The wheels of a robot vacuum sit on one axle, driven by an upright spindle. This bevel pinion takes the drive from the spindle's crown gear.

Datum: the point where both axes cross; distances run along the axle.

- Crown gear: acetal, 24 teeth, module 0.7, 20°, no shift. The axle must turn 1.5 times as fast as the spindle.
- Axle: steel, with a knurled seat of 3.4 mm. A collar 4.4 mm across has its outer face at 3.9 mm.
- A plastic housing wall stands at 9.6 mm. The gears push the pinion toward it.
- Torque: 24 mN·m in steady running, and up to 127 mN·m for a moment if everything jams.
- Greased; some dust gets in.
- 200,000 a year.

A speed ratio of 1.5 against 24 teeth gives 16 teeth. Nylon (PA6) suits the acetal crown gear and bends before it breaks, which matters in a jam. The teeth run along the outer third of the cone, 3.3 mm. At 127 mN·m they carry 27 N, or about 45 MPa at the root. That is close to what damp nylon bears, so the jam must be cut off quickly.

The hub is pressed on until its nose meets the collar at 3.9 mm, which sets the mesh without a gauge. The bore is 3.38 mm on the 3.4 mm knurled seat and 5.5 mm long.

Behind the teeth a boss, 5.6 mm across, reaches to 9.4 mm. It takes the thrust on the wall with 0.2 mm of play, and keeps the teeth, which end at 9.0 mm, from scraping there. The gate is on the flat ring round the boss, 0.4 mm below its face, so that a stub of up to 0.3 mm touches neither the wall nor the collar.

CAD program (FreeCAD, mm):

```python
"""Axle pinion."""

import math
import FreeCAD as App
import Part
from FreeCAD import Vector

SHAFT_GRIP = 0.02
PINION_SEAT_D = 3.4
PINION_NOSE = 3.9
PINION_BOSS = 9.4
PRESSURE = 20
BACKLASH = 0.05
CROWN_MODULE, CROWN_Z, AXLE_PINION_Z = 0.7, 24, 16
PINION_BACK = 9
CROWN_TOE = 0.67
AXIS = Vector(0, 0, 1)


def polar(r, angle):
    return r * math.cos(math.radians(angle)), r * math.sin(math.radians(angle))


def turn(points):
    """Revolves an (r, z) outline about the upright axis."""
    corners = [Vector(r, 0, z) for r, z in points]
    section = Part.Face(Part.makePolygon(corners + corners[:1]))
    return section.revolve(Vector(0, 0, 0), AXIS, 360)


def bore(d, mouth, end, lead=0.3):
    """A cored hole with a lead-in at its mouth."""
    way = math.copysign(lead, end - mouth)
    return turn([(0, mouth), (d / 2 + lead, mouth), (d / 2, mouth + way), (d / 2, end), (0, end)])


def flank(module, count, shift):
    """(radius, half tooth angle) of an involute flank at its root, start, middle and tip."""
    angle = math.radians(PRESSURE)
    pitch = module * count / 2
    base, root, tip = pitch * math.cos(angle), pitch - module * (1.25 - shift), pitch + module * (1 + shift)
    thickness = module * (math.pi / 2 + 2 * shift * math.tan(angle)) - BACKLASH
    start = max(base, root)
    radii = (root, start, (start + tip) / 2, tip)
    rolls = [math.acos(min(base / r, 1)) for r in radii]
    return [(r, math.degrees(thickness / (2 * pitch) + math.tan(angle) - angle - math.tan(a) + a)) for r, a in zip(radii, rolls)]


def bevel(module, count, mate, back, toe, shift=0):
    """A straight bevel wheel with its apex at the origin, its back at z = -back and a tooth on +x."""
    cone = math.atan2(count, mate)
    heel, out = Vector(module * count / 2, 0, -module * mate / 2), Vector(math.cos(cone), 0, math.sin(cone))
    tip, root = heel + out * (module * (1 + shift)), heel - out * (module * (1.25 - shift))
    blank = turn([(0, -back), (tip.x, -back), (tip.x, tip.z), (toe * tip.x, toe * tip.z), (toe * root.x, toe * root.z), (0, toe * root.z)])
    # The seam of the blank lies in a tooth gap
    blank = blank.rotated(Vector(0, 0, 0), AXIS, 180 / count)

    virtual = count / math.cos(cone)
    side = [polar(r, 180 / virtual - a) for r, a in flank(module, virtual, shift)]
    sections = []
    for size in (1.3, toe - 0.1):
        up, down = [[(heel + out * (u - module * virtual / 2) + Vector(0, way * v, 0)) * size for u, v in side] for way in (-1, 1)]
        up_end, down_end = up[3] + out * 0.2, down[3] + out * 0.2
        gap = [Part.LineSegment(down[0], up[0])]
        if side[0] != side[1]:
            gap.append(Part.LineSegment(up[0], up[1]))
        gap += [
            Part.Arc(up[1], up[2], up[3]),
            Part.LineSegment(up[3], up_end),
            Part.LineSegment(up_end, down_end),
            Part.LineSegment(down_end, down[3]),
            Part.Arc(down[3], down[2], down[1]),
        ]
        if side[0] != side[1]:
            gap.append(Part.LineSegment(down[1], down[0]))
        sections.append(Part.Wire([g.toShape() for g in gap]))
    cutter = Part.makeLoft(sections, True, True)
    return blank.cut([cutter.rotated(Vector(0, 0, 0), AXIS, (i + 0.5) * 360 / count) for i in range(count)])


pinion = bevel(CROWN_MODULE, AXLE_PINION_Z, CROWN_Z, PINION_BACK, CROWN_TOE)
# The hub stops on the axle's collar; the boss behind it takes the thrust and keeps the teeth off the wall
hub = Part.makeCylinder((PINION_SEAT_D + 2.2) / 2, PINION_BOSS - PINION_NOSE, Vector(0, 0, -PINION_BOSS))
pinion = pinion.fuse(hub).removeSplitter()
pinion = pinion.cut(bore(PINION_SEAT_D - SHAFT_GRIP, -PINION_NOSE, -PINION_BOSS, lead=0.2))

result = pinion
Part.show(result)
```
